Four thin temperature bulbs lie in two sensor shoes at the end of a grill's roller bank. They must not creep out, yet a repairer has to be able to free them quickly. Please design what retains them.

Heights are below the roller axes, and sideways distances are from the bank's middle. The shoes are 78 mm to each side. Each has a crosswise slot in its underside, 2 mm wide, open at 11.65 mm and ending at 9.15 mm. The bulbs are 3 mm thick and end just behind the slot; their lowest point is at 10.4 mm. From there 1.5 mm capillaries run out over the slot, with their lowest point at 9.67 mm, and they must not be pinched.

Two M4 studs with nuts, 58.5 mm to each side and 18 mm down, stand out of a flat strip in line with the slots. The bulbs push with no more than a light tug on a capillary. It is hot and somewhat greasy here. Quantity: 3,000 a year.

One flat strip can hold all four bulbs if its upper edge stands in both slots. It is 1 mm stainless 304, laser cut, 176 mm long and 15 mm high, so it spans both shoes and both studs.

The edge lies 10.3 mm below the axes when the strip is pushed up against its studs and clamped there. At rest, everything it has to meet hangs lower than the given heights: the rollers by 0.35 mm in their bushings, the shoes by 0.05 mm in the rollers and the bulbs by 0.1 mm in the shoes. That puts the capillaries' lowest point at 10.17 mm and the bulbs' at 10.9 mm. The edge is thus 0.13 mm under the capillaries and 0.6 mm above the bulbs' lowest point, so the bulbs' shoulders catch on it. It also enters the shoes' undersides by 1.75 mm and so keeps the shoes from sliding out. With 1 mm of sheet in a 2 mm slot, the shoes can still float.

To free the bulbs, the strip drops. Its two stud holes are upright slots, 4.5 mm wide with 3 mm of travel. With the nuts eased, the edge goes down by 3.5 mm, play on the studs included, to 13.8 mm. That is 1.75 mm below the resting shoes, and bulbs and shoes pull straight out. The nuts stay on their studs, so none can fall into the wiring.

A higher edge would press on the capillaries. At 9.7 mm it would clear them by only 0.03 mm even at the given heights, and 4.5 mm slots centred on the 4 mm studs would let it rise another 0.25 mm, 0.22 mm into them. So the slots' lower ends rest on the studs when the edge is at 10.3 mm, and it can't be clamped any higher. Whoever fits the strip pushes it up until it stops, then tightens the nuts.

The part in OpenSCAD (millimetres):

```openscad
/*
Bulb keeper. Its edge stands in the shoes' slots, behind the bulbs; with two nuts eased it drops, and the bulbs pull out.

Z is the height above the counter, with the roller axes at ROLLER_Z; Y is measured from the bank's middle, and X runs along the rollers.
*/

$fn = 96;

WALL_T = 1;
CLEAR = 4.5;
ROLLERS = 9;
PITCH = 39;
ROLLER_Z = 170;
ROLLER_YS = [for (k = [0 : ROLLERS - 1]) (k - (ROLLERS - 1) / 2) * PITCH];
SPACER_L = 20;
SUPPORT_U = WALL_T + SPACER_L;
MID_STUDS = [for (end = [-1, 1]) [end * 1.5 * PITCH, ROLLER_Z - 18]];
POCKETS = [for (k = [2, ROLLERS - 3]) [ROLLER_YS[k], ROLLER_Z]];
KEEPER_U = SUPPORT_U + WALL_T;
KEEPER_TOP = ROLLER_Z - 10.3;
KEEPER_DROP = 3;
STUD_PLAY = (CLEAR - 4) / 2;  // drawn pushed up against the M4 studs, so that the edge can't rise into the capillaries

module slots() {
    for (stud = MID_STUDS)
        translate(stud + [0, KEEPER_DROP / 2 + STUD_PLAY])
            hull()
                for (end = [-1, 1])
                    translate([0, end * KEEPER_DROP / 2])
                        circle(d = CLEAR);
}

module keeper() {
    translate([KEEPER_U, 0, 0])
        rotate([90, 0, 90])
            linear_extrude(WALL_T)
                difference() {
                    translate([0, KEEPER_TOP - 15 / 2])
                        offset(r = 2)
                            offset(delta = -2)
                                square([2 * POCKETS[1][0] + 20, 15], center = true);
                    slots();
                }
}

keeper();
```
